Fishing pliers should open when the hand lets go, and this spring does that from inside the joint. It lies in two facing ring grooves, one in each lever, running from 5.5 to 7.5 mm from the pivot axis and 3 mm deep each.

Seen from the front, with the jaws open and pointing up, a 2 mm wide channel leaves the front lever's groove at a tangent, 40° below the right-hand horizontal, and runs down to the left for 6.5 mm. The rear lever's channel is its mirror image. Closing turns the front lever 47° clockwise relative to the rear one.

Open, the levers need about 21 N mm to overcome weight and friction. Shut, the hand, 70 mm from the pivot, shouldn't feel more than 5 N. Expect salt water, some grease and 50,000 springs a year.

The grooves leave a ring 2 mm wide and 6 mm high, so this is a small torsion coil. I take 1.2 mm wire in 301 stainless spring steel: 3.7 turns at 1.25 mm pitch on a 13 mm mean diameter stand 5.8 mm high. Those are its sizes in place with the jaws open, as the program draws it. It must be coiled to its free shape, with one leg turned back 25° against the other: 3.63 turns on a 13.25 mm mean diameter. It is left-handed, so closing winds it tighter. A straight 5.5 mm leg at each end presses on the wall of its channel, so nothing has to be fastened.

The rate is about 2.2 N mm per degree. Wound 25° with the jaws open, it gives 55 N mm. The legs push the coil aside in its groove, which may cost half of that and leaves little over the 21 needed, so I'd test it. Shut, it is wound 72° and gives 158 N mm: 2.3 N at the hand and about 930 MPa in the wire. While closing, the hand also works against the coil's rubbing; if that adds half again, it feels 3.4 N, still under 5. Its inside shrinks to about 11.4 mm there, still more than the 11 mm across the inner wall.

The part in CadQuery (millimetres):

```python
"""Spring, drawn in place with the jaws open: already wound 25° from its free shape.

Z is the pivot axis, with +Z to the front and +Y up; the levers meet on z = 0.
"""

import math

import cadquery as cq

WIRE_D = 1.2
COIL_R = 6.5
COIL_PITCH = 1.25
TURNS = 3.7
LEG = 5.5
LEG_ANGLE = 90 - 180 * (TURNS % 1)  # where the front leg leaves the coil, with the jaws open


def spring_path():
    """Left-handed, so that closing the jaws winds it tighter."""
    rise = TURNS * COIL_PITCH
    helix = cq.Wire.makeHelix(COIL_PITCH, rise, COIL_R, center=cq.Vector(0, 0, -rise / 2), lefthand=True)
    coil = helix.rotate(cq.Vector(0, 0, 0), cq.Vector(0, 0, 1), 180 - LEG_ANGLE).Edges()[0]
    a = math.radians(LEG_ANGLE)
    rear, front = (cq.Vector(side * LEG * math.sin(a), -LEG * math.cos(a), 0) for side in (-1, 1))
    start, end = coil.startPoint(), coil.endPoint()
    return cq.Wire.assembleEdges(
        [cq.Edge.makeLine(start + rear, start), coil, cq.Edge.makeLine(end, end + front)]
    ), start + rear, rear * -1


path, tip, direction = spring_path()
spring = (
    cq.Workplane(cq.Plane(origin=tip, normal=direction))
    .circle(WIRE_D / 2)
    .sweep(path, transition="transformed")
)

result = spring
```
